- Passes the spring force to the right-hand wheel drive of a waiter robot, which slides up and down by 8 mm each way.
- Datum: the wheel axle, and the inner face of the axle support.
- Sits between that face and the gearhead. The gearhead's 50 mm pilot must pass through and centre in the support; four M5 screws on a 70 mm circle clamp all three, the first 25 degrees above the rearward horizontal.
- Spring, 29 mm outside: its axis is 29 mm inboard of the datum face, above the axle, and its seat 79 mm up. A fixed 10 mm stop bolt runs down the same axis, with 20 mm rubber buffers above and below the seat.
- Spring force 59 N at rest, 106 N at full travel. If the robot leans, a buffer may bring up to 600 N.
- Indoors, near mopped floors. 200 a year.

The part has to join an upright clamping face to a level spring seat, so one sheet with one square bend does it. It is 4 mm aluminium 5052-H32, laser-cut and bent to an inside radius of 5 mm, which this alloy takes without cracking.

The web is a disc of 43 mm radius round the axle, running up into a strip 48 mm wide. Its 50.4 mm hole clears the gearhead's pilot, so the support does the centring and not a laser-cut edge. The strip bends inboard and ends 20 mm beyond the spring's axis, which gives the spring and both buffers a full seat. A 12 mm hole leaves 1 mm round the stop bolt.

At the top of the travel the spring's 106 N adds to the upper buffer's 600 N. These 706 N act 27 mm from the middle of the web: 19.1 N m on 48 x 4² / 6 = 128 mm³ is 149 MPa, under the roughly 160 MPa at which the sheet yields, but by only 7%. The spring alone gives about 22 MPa.

The part in build123d (millimetres):

```python
"""Right motor bracket. The origin lies on the wheel axle, 125 inboard of the datum face, which is at x = -125; y points to the rear and z up."""

import math
from build123d import *

CUT = Mode.SUBTRACT


def sin(degrees):
    return math.sin(math.radians(degrees))


def cos(degrees):
    return math.cos(math.radians(degrees))


def ring(diameter, *angles):
    return [(diameter / 2 * cos(a), diameter / 2 * sin(a)) for a in angles]


WHEEL_D = 150
SUPPORT_X = 125
SUPPORT_R = 43
FLANGE_PILOT = 50
FLANGE_CIRCLE = 70
MOTOR_SLOPE = 20
FITTED_D = 10  # the shoulder of an ISO 7379 screw with an M8 thread
SEAT_T, SEAT_BEND, SEAT_Z, SEAT_W, SPRING_X = 4, 5, 154, 48, 96
AXLE_Z = WHEEL_D / 2
GEAR_FACE = SUPPORT_X - SEAT_T
FLANGE_HOLES = ring(FLANGE_CIRCLE, 45, 135, 225, 315)
CLEAR = {3: 3.4, 4: 4.5, 5: 5.5, 6: 6.6, 8: 9}


def blended(corners, wall=0):
    """The face inside corners (u, v, blend radius), anticlockwise. With a wall its sides lie so much further in, except a side between two sharp corners, which is an axis."""
    points, edges, ends = [Vector(u, v) for u, v, _ in corners], [], []
    for k, (_, _, r) in enumerate(corners):
        after = (k + 1) % len(points)
        p, q = (points[k] - points[k - 1]).normalized(), (points[after] - points[k]).normalized()
        turn = p.cross(q).Z
        insets = [wall if r or corners[i][2] else 0 for i in (k - 1, after)]
        corner = points[k] + (q * insets[0] - p * insets[1]) / turn
        reach = r and (r - wall * math.copysign(1, turn)) * math.tan(math.radians(p.get_angle(q)) / 2)
        ends.append((corner - p * reach, corner + q * reach))
        if r:
            edges.append(Edge.make_tangent_arc(ends[-1][0], p, ends[-1][1]))
    return Face(Wire(edges + [Edge.make_line(ends[k - 1][1], ends[k][0]) for k in range(len(ends))]))


def folded(path, t, r):
    """Section in XZ of a sheet bent square along the corners of its middle line, with inside radius r."""
    points = [Vector(u, v) for u, v in path]
    normals = [Vector(0, 0, 1).cross((b - a).normalized()) for a, b in zip(points, points[1:])]
    rims = {1: [], -1: []}
    for k, point in enumerate(points):
        near = normals[max(k - 1, 0):k + 1]
        for side, rim in rims.items():
            corner = point + sum(near, Vector()) * (side * t / 2)
            rim.append((corner.X, corner.Y, 0 if len(near) == 1 else r if near[0].cross(near[1]).Z * side > 0 else r + t))
    return Plane.XZ * blended(rims[-1] + rims[1][::-1])


def turned(x, y, angle, u, v):
    """The point u ahead of (x, y) in the direction of the angle, and v to its left."""
    return x + u * cos(angle) - v * sin(angle), y + u * sin(angle) + v * cos(angle)


def seat_path(side):
    x, z = side * (GEAR_FACE + SEAT_T / 2), SEAT_Z - AXLE_Z - SEAT_T / 2
    return [(x, -SUPPORT_R), (x, z), (side * (SPRING_X - 20), z)]


def make_left_motor_bracket():
    """Clamped between gearhead and axle support; its flange carries the spring."""
    top = SEAT_Z - AXLE_Z
    with BuildPart() as bracket:
        with BuildSketch(Plane.YZ) as side:
            Circle(SUPPORT_R)
            Rectangle(SEAT_W, top, align=(Align.CENTER, Align.MIN))
            fillet([v for v in side.vertices() if 0 < v.Y < SUPPORT_R], 10)
            Circle(FLANGE_PILOT / 2 + 0.2, mode=CUT)
            with Locations(*[turned(0, 0, -MOTOR_SLOPE, u, v) for u, v in FLANGE_HOLES]):
                Circle(CLEAR[5] / 2, mode=CUT)
        extrude(amount=SUPPORT_X + 1)
        extrude(folded(seat_path(1), SEAT_T, SEAT_BEND), SUPPORT_R + 1, both=True, mode=Mode.INTERSECT)
        with BuildSketch(Plane((SPRING_X, 0, top))):
            Circle(FITTED_D / 2 + 1)  # clears the stop bolt
        extrude(amount=-SEAT_T, mode=CUT)
    return bracket.part


with BuildPart() as bracket:
    add(mirror(make_left_motor_bracket(), Plane.YZ, mode=Mode.PRIVATE))

result = bracket.part
```
